A drone's laser scanner measures the ceiling by way of a small mirror at its side. Two side plates, one on each side, hang the mirror's block from an arm on the scanner. Design the side plate; one shape should serve both sides.

Positions are radius from the scanner's axis and height above the ground:
- The arm is 23 mm wide, ends at radius 50 and spans heights 239 to 249. Its screw holes are at (39.5, 244) and (46, 244).
- The block is 23 mm wide, with screw holes at (67, 222.5) and (57, 212.5).
- All screws are 2.2 mm.
- The laser sweeps level at height 217, and the plate should hide as little of it as possible.
- Block and mirror weigh about 5 g; landings reach 3 g.
- The mirror's angle must not drift.
- 200 a year.

Weight hardly matters here: 5 g at 3 g is 0.15 N. What counts is that the mirror keeps its angle and that the plate is thin where the laser sees it. Aluminium sheet of 1.2 mm, standing nearly edge-on to the beam, does both, and a laser cuts it flat. Tumbling takes the burrs off.

Two screws at each end fix the angle, where one would let the plate turn. The upper end follows the arm's 10 mm depth. From there the plate widens outward and runs down to the block, and it is still at least 10 mm wide at the inner corner beside the arm's end. Its lower edge slopes at 45 degrees along the block. The holes are 2.4 mm, clear of the screws, and there is one more of the same size at (55, 246). The outline has no bends and no handed features, so the same piece fits left and right.

The part in CadQuery (millimetres):

```python
"""Ceiling mirror cheek."""

import cadquery as cq

M2_HOLE = 2.4
MIRROR_CHEEK_T = 1.2
UP_ARM_SCREWS = [(39.5, 244), (46, 244)]
UP_BLOCK_SCREWS = [(67, 222.5), (57, 212.5)]
UP_CHEEK_HOLE = (55, 246)
UP_CHEEK = [(36, 249), (50, 249), (55, 251.5), (72, 233.5), (72, 224), (56, 208), (51, 211), (51, 239), (36, 239)]

holes = [*UP_ARM_SCREWS, *UP_BLOCK_SCREWS, UP_CHEEK_HOLE]

result = (
    cq.Workplane("XY")
    .polyline(UP_CHEEK)
    .close()
    .extrude(MIRROR_CHEEK_T)
    .edges("|Z")
    .fillet(1)
    .faces(">Z")
    .workplane(origin=(0, 0, 0))
    .pushPoints(holes)
    .hole(M2_HOLE)
)
```
